- Closes a valve's worm gearbox and carries the air drive above it. Datum: stem axis on the gasket; y to the back.
- **Gear housing:** joint 78 mm wide at y −42, 98 mm at y 6, 72 mm from y 16 to 65. M6 threads at (±33.5, −35.5) and (±27.5, 59); 5 mm dowels at (±43, 4), standing 4.5 mm up.
- **Segment gear:** its 25 mm journal turns in this part up to z 54 and has an O-ring near the top.
- **Air drive:** foot at z 52, with a 55 mm recess 3 mm deep and four M8 threads on 70 mm. M8 × 25 bolts go in from below; with its head each is 30.3 mm long, and the washer sits on the shank within that.
- **Clutch parts:** a lever's bar stands from y 38 back, z 29 to 35. A locking arm sweeps past the back part of the sides at x −37.6.
- **Load:** 127 Nm between air drive and housing.
- Hosed-down pump room; 3,000 a year.

The air drive has to stand high enough for its bolts to go in from below, so the cover is a lid and a pedestal in one. Cast iron in sand suits that shape, and the segment's journal can run straight in the bored iron.

The lid is 9 mm thick and the top plate 11 mm. Of the 52 mm height that leaves 32 mm, just enough for an M8 × 25 bolt with its washer.

A 40 mm column around the 25 mm bore joins the plates. At 127 Nm it sees 127,000 / 10,650 mm³ = 12 MPa, even without the ribs. Four ribs brace the plates and taper inwards as they rise, so the back one stays about 5 mm from the lever's bar.

The bore runs the full height, which gives the journal a long bearing. It has a cone at the bottom, so the O-ring slides in uncut. A 54.85 mm spigot centres the air drive. Two reamed holes fit the dowels, which take the torque.

The model, in build123d:

```python
"""Gear cover."""

from collections import namedtuple
from math import ceil, cos, pi, radians, tan
from build123d import *

UP = (0, 0, 1)
DOWN = (0, 0, -1)
SIDES = (-1, 1)
CORNERS = [(a, b) for a in SIDES for b in SIDES]
FOOT = (Align.CENTER, Align.CENTER, Align.MIN)
CUT, KEEP = Mode.SUBTRACT, Mode.INTERSECT
Holes = namedtuple("Holes", "kind d depth way places")  # kind: drill, flat, ream, bore, tap, port (tapped, with a flat floor), or lead (the cone that leads a seal into a bore)
G18, G14, GLAND = 9.73, 13.16, 20
PITCH = {3: 0.5, 4: 0.7, 5: 0.8, 6: 1, 8: 1.25, G18: 0.907, G14: 1.337, GLAND: 1.5}
LEAD_IN, LEAD_SLOPE = 0.9, tan(radians(30))
F07 = [(35 * a * cos(pi / 4), 35 * b * cos(pi / 4)) for a, b in CORNERS]  # ISO 5211 F07: four M8 on 70
SPIGOT_D = 55
SPIGOT_H = 2.5
SPIGOT_PLAY = 0.15
CASE_PLAN = [(39, -42), (49, 6), (36, 16), (36, 65)]  # right half
CASE_FRONT = CASE_PLAN[0][1]
CASE_BACK = CASE_PLAN[3][1]
M6_CLEAR = 6.6
COVER_T, PEDESTAL_H, PEDESTAL_W, PEDESTAL_T, COLUMN_D, BOLT_SEAT_D, BOLT_SEAT_AT = 9, 52, 66, 11, 40, 50, 35
TOP_JOURNAL = 25
DOWEL_D, DOWEL_L, DOWEL_IN, DOWELS = 5, 12, 7, [(43 * s, 4) for s in SIDES]  # they centre the cover and take the actuator's reaction
CASE_SCREWS = [(s * x, y) for s in SIDES for x, y in ((33.5, -35.5), (27.5, 59))]
COVER_HOLES = [Holes("ream", TOP_JOURNAL, PEDESTAL_H + SPIGOT_H + 1, UP, [(0, 0, 0)]), Holes("drill", 9, PEDESTAL_T + 3, DOWN, [(x, y, PEDESTAL_H) for x, y in F07]),
               Holes("flat", 12, 2, DOWN, [(x, y, COVER_T + 1) for x, y in CASE_SCREWS]), Holes("drill", M6_CLEAR, COVER_T + 2, UP, [(x, y, 0) for x, y in CASE_SCREWS]),
               Holes("ream", DOWEL_D + 0.03, DOWEL_L - DOWEL_IN, UP, [(x, y, 0) for x, y in DOWELS]), Holes("lead", TOP_JOURNAL, LEAD_IN, UP, [(0, 0, 0)])]


def rod(d, length, places=((0, 0, 0),), way=UP, mode=Mode.ADD, draft=0):
    with Locations(*[Plane(p, z_dir=way) for p in places]):
        if draft:
            Cone(d / 2, d / 2 - length * tan(radians(draft)), length, align=FOOT, mode=mode)
        else:
            Cylinder(d / 2, length, align=FOOT, mode=mode)


def block(size, *places, mode=Mode.ADD):
    with Locations(*places):
        Box(*size, align=FOOT, mode=mode)


def pilot(h):
    """Diameter and depth of the drill that makes or prepares a hole."""
    if h.kind in ("tap", "port"):
        return round(h.d - PITCH[h.d] + 0.01, 1), h.depth + 1.6 * PITCH[h.d]
    return {"ream": (ceil(2 * h.d - 1) / 2 if h.d > 13 else round(h.d - 0.2, 1), h.depth + 0.6), "bore": (ceil(2 * h.d - 1) / 2, h.depth)}.get(h.kind, (h.d, h.depth))


def drill(table):
    for h in table:
        d, depth = pilot(h)
        point = d / 2 / tan(radians(59)) if h.kind in ("drill", "ream", "tap") else 0
        side = [(d / 2 + depth * LEAD_SLOPE, 0)] if h.kind == "lead" else [(h.d / 2, 0), (h.d / 2, h.depth), (d / 2, h.depth)]
        tool = spun(dict.fromkeys([(0, 0), *side, (d / 2, depth), (0, depth + point)]))
        with Locations(*[Plane(p, z_dir=h.way) for p in h.places]):
            add(tool, mode=CUT)


def rounded(points):
    """A polygon; a third number rounds that corner."""
    with BuildSketch() as sketch:
        with BuildLine():
            Polyline([p[:2] for p in points], close=True)
        make_face()
        for p in points:
            if p[2:]:
                fillet(sketch.vertices().sort_by_distance((*p[:2], 0))[0], p[2])
    return sketch.sketch


def spun(points):
    with BuildPart() as part:
        with BuildSketch(Plane.XZ):
            add(rounded(points))
        revolve()
    return part.part


def ring(bore, outside, height, z=0):
    return spun([(bore / 2, z), (outside / 2, z), (outside / 2, z + height), (bore / 2, z + height)])


def both_sides(half, radius):
    return rounded([(x, y, radius) for x, y in half] + [(-x, y, radius) for x, y in half[::-1]])


def cover_casting(stock=2):
    top = PEDESTAL_H + SPIGOT_H + stock
    with BuildPart() as part:
        for plan, front, back, low, high in ((both_sides(CASE_PLAN, 3), CASE_FRONT, CASE_BACK, -stock - 0.5, COVER_T + 0.5),
                                             (both_sides([(PEDESTAL_W / 2, s * PEDESTAL_W / 2) for s in SIDES], 10), -PEDESTAL_W / 2, PEDESTAL_W / 2, PEDESTAL_H - PEDESTAL_T - stock - 0.3, top)):
            with BuildPart():
                with BuildSketch(Plane.YZ):
                    add(rounded([(front, low), (back, low), (back, high), (front, high)]))
                extrude(amount=50, both=True, taper=1.1)
                extrude(plan, 70, both=True, mode=KEEP)
        rod(COLUMN_D, PEDESTAL_H)
        for plane in (Plane.XZ, Plane.YZ):
            with BuildPart():
                for z, reach in ((1, 41), (PEDESTAL_H - PEDESTAL_T + 1, 31)):
                    with BuildSketch(Plane((0, 0, z), plane.x_dir, UP)):
                        add(rounded([(-reach, -3.5, 3), (0, -4.5), (reach, -3.5, 3), (reach, 3.5, 3), (0, 4.5), (-reach, 3.5, 3)]))
                loft(ruled=True)
    return part.part


with BuildPart() as part:
    add(cover_casting())
    block((200, 200, PEDESTAL_H + SPIGOT_H), (0, 0, 0), mode=KEEP)
    add(ring(SPIGOT_D - SPIGOT_PLAY, 120, 5, PEDESTAL_H), mode=CUT)
    rod(BOLT_SEAT_D, 4, [(a * BOLT_SEAT_AT, b * BOLT_SEAT_AT, PEDESTAL_H - PEDESTAL_T) for a, b in CORNERS], DOWN, CUT)
    drill(COVER_HOLES)

result = part.part
```
